A motor's terminal box, open at the top, needs a cover that keeps splashes out, can be opened only with a tool, and shows a wiring label of about 55 x 60 mm. From the middle of its front wall, the box is 124 mm long and 170 mm wide, with a notch in the rear from 89 mm on, 78 mm wide, and a 3 mm flange all round; holes for 2.9 mm screws lie at its four corners and in the notch at 93 mm, 24 mm either side. Two 40 mm capacitors lie lengthwise 62 mm either side, from 28 to 118 mm, stand 2.8 mm above the rim and are held down by 8 mm foam pads; a cable gland's nut behind the notch wall can reach to 3 mm below the rim, a 2.5 mm sponge gasket seals the joint, and 30 mm of height is free. Production is 20,000 a year.

The U shape, the sunk screw seats and the seal groove all come out of one mould, in flame-retardant PC-ABS, as live terminals lie under it. The roof is 2.2 mm thick.

The gasket sits in a recess 1.6 mm deep, so it is squeezed by 36% when the rim meets the box. It runs inside the corner screws, so their holes lie outside the seal.

A soft gasket pushes the lid up between its screws. Against that, a lip reaches down into the box: 15 mm along the front, the longest run without a screw, and 8 mm along the sides. Over the gland's nut it is only 2.4 mm deep, to pass above it. The lip also stops water that gets past the rim.

The lid is 10.6 mm high, which leaves 5.6 mm over the capacitors; the 8 mm pads are pressed by 2.4 mm and hold them still. A panel of 60 x 68 mm, sunk 0.6 mm, takes the label, and a warning flash is sunk over each capacitor.

The part in build123d (millimetres):

```python
"""Lid. The outside of the box's front wall is at x = 25, its middle at y = 0, and the box's rim at z = 0."""

import math
from build123d import *

DRAFT = 1.5
BOX_X0 = 25
BOX_X1 = 149
BOX_Y = 85
WALL = 2.2
NOTCH_X = 114
NOTCH_Y = 39
BOX_DRAFT = 1
FLANGE = 3
LID_H = 10.6
LID_SKIRT = 6.4
LIP_DEPTHS = (15, 8, 2.4)
NOTCH_SCREW, NOTCH_SEAT = (NOTCH_X + 4, 24), 4.4  # two more screws, sunk in the notch, keep the lid down on its gasket
LID_SCREWS = [(x, y, LID_SKIRT) for x in (BOX_X0, BOX_X1) for y in (BOX_Y, -BOX_Y)] + [(NOTCH_SCREW[0], side * NOTCH_SCREW[1], NOTCH_SEAT) for side in (1, -1)]
GASKET_GAP = 1.6
CAP_Y = 62


def lean(depth, angle=DRAFT):
    return depth * math.tan(math.radians(angle))


def across(x):
    return Plane.YZ.offset(x)


def level(z):
    return Plane.XY.offset(z)


def both_sides(points):
    """The points and their mirror images in the first axis."""
    return points + [(p[0], -p[1], *p[2:]) for p in reversed(points)]


def outline(points):
    """A polygon; a third number rounds that corner."""
    with BuildSketch() as s:
        with BuildLine():
            Polyline([p[:2] for p in points], close=True)
        make_face()
        for p in points:
            if len(p) > 2:
                fillet(s.vertices().sort_by_distance((*p[:2], 0))[0], p[2])
    return s.face()


def prism(points, plane, amount, taper=0):
    """An outline drawn out from a plane; with a taper it narrows on its way."""
    with BuildPart() as p:
        with BuildSketch(plane):
            add(outline(points))
        extrude(amount=amount, dir=plane.z_dir)
        if taper:
            draft([f for f in p.faces() if abs(f.normal_at().dot(plane.z_dir)) < 0.5], plane, taper if amount > 0 else -taper)
    return p.part


def turned(points, axis=Axis.X):
    """A body of revolution from (x, r) points, or from (r, z) points about Z."""
    with BuildPart() as p:
        with BuildSketch(Plane.XY if axis == Axis.X else Plane.XZ):
            add(outline(points))
        revolve(axis=axis)
    return p.part


def peg(d, z0, z1, x=0, y=0, taper=BOX_DRAFT):
    """A round boss or core pin that narrows from z0 to z1."""
    return Pos(x, y) * turned([(0, z0), (d / 2, z0), (d / 2 - lean(abs(z1 - z0), taper), z1), (0, z1)], Axis.Z)


def box_plan(grow, r, nose=1):
    """The U-shaped outline of box and lid, grown outward from the top of the box's wall."""
    x0, x1, y, notch = BOX_X0 - grow, BOX_X1 + grow, BOX_Y + grow, NOTCH_Y - grow
    return both_sides([(x0, y, r), (x1, y, r), (x1, notch, nose), (NOTCH_X + grow, notch, 2)])


def notch_ears(width, z, height):
    """Two ears that stand out of the notch's wall and take the lid's screws."""
    x, y = NOTCH_SCREW
    plan = both_sides([(NOTCH_X - 1, width / 2), (x + width / 2, width / 2, width / 2 - 0.3)])
    return [Pos(0, side * y) * prism(plan, level(z), height, BOX_DRAFT) for side in (1, -1)]


def lid_room():
    """The gasket's recess, which passes inside the screws, and the hollow above it."""
    return prism(box_plan(1.8, 11.6, 1.8), Plane.XY, GASKET_GAP, 2) + [prism(box_plan(-0.4, 11), Plane.XY, LID_SKIRT - 0.5, 2), prism(box_plan(-3.4, 8), Plane.XY, LID_H - WALL, 2)]


def lid_lip():
    """Reaches into the box, against splashes, and stiffens the lid between its screws: deepest along the front, shallow over the gland's nut."""
    roof, (front, side, notch) = LID_H - WALL, LIP_DEPTHS
    depth = [(BOX_X0, roof), (BOX_X0, -front), (BOX_X0 + 6, -front), (BOX_X0 + 14, -side), (BOX_X1, -side), (BOX_X1, roof)]
    with BuildPart() as p:
        add(prism(box_plan(-2.7, 8.7), level(roof), -roof - front, 0.6))
        add(prism(box_plan(-4.6, 6.8), level(roof), -roof - front, -0.6), mode=Mode.SUBTRACT)
        add(prism(depth, Plane.XZ.offset(-BOX_Y), 2 * BOX_Y), mode=Mode.INTERSECT)
        add(prism([(-14, -notch), (14, -notch), (20, -side), (-20, -side)], across(NOTCH_X - 6), 6), mode=Mode.SUBTRACT)
    return p.part


flash = [(-10, 0), (6.5, 14), (1.7, 5), (10, 0), (-6.5, -14), (-1.7, -5)]
with BuildPart() as p:
    for grow, z0, z1, edge in ((FLANGE, 0, LID_SKIRT, 0.6), (1.2, LID_SKIRT - 1, LID_SKIRT + 2.2, 0.8), (-1, LID_SKIRT, LID_H, 0.8)):
        step = prism(box_plan(grow, FLANGE + 0.1, FLANGE), level(z0), z1 - z0, 2)
        add(step.solid().fillet(edge, step.faces().sort_by(Axis.Z)[-1].edges()))
    add(notch_ears(6.4, 0, NOTCH_SEAT))
    add([lid_room(), *[peg(8.5 if seat == LID_SKIRT else 6.8, LID_H, seat, x, y, 2) + peg(3.3, seat, 0, x, y, 0.5) for x, y, seat in LID_SCREWS],
         prism(both_sides([(38, 34), (98, 34)]), level(LID_H), -0.6),  # panel for the wiring label
         *[Pos(82.5, y) * prism(flash, level(LID_H), -0.6) for y in (CAP_Y, -CAP_Y)]], mode=Mode.SUBTRACT)
    add(lid_lip())

result = p.part
```
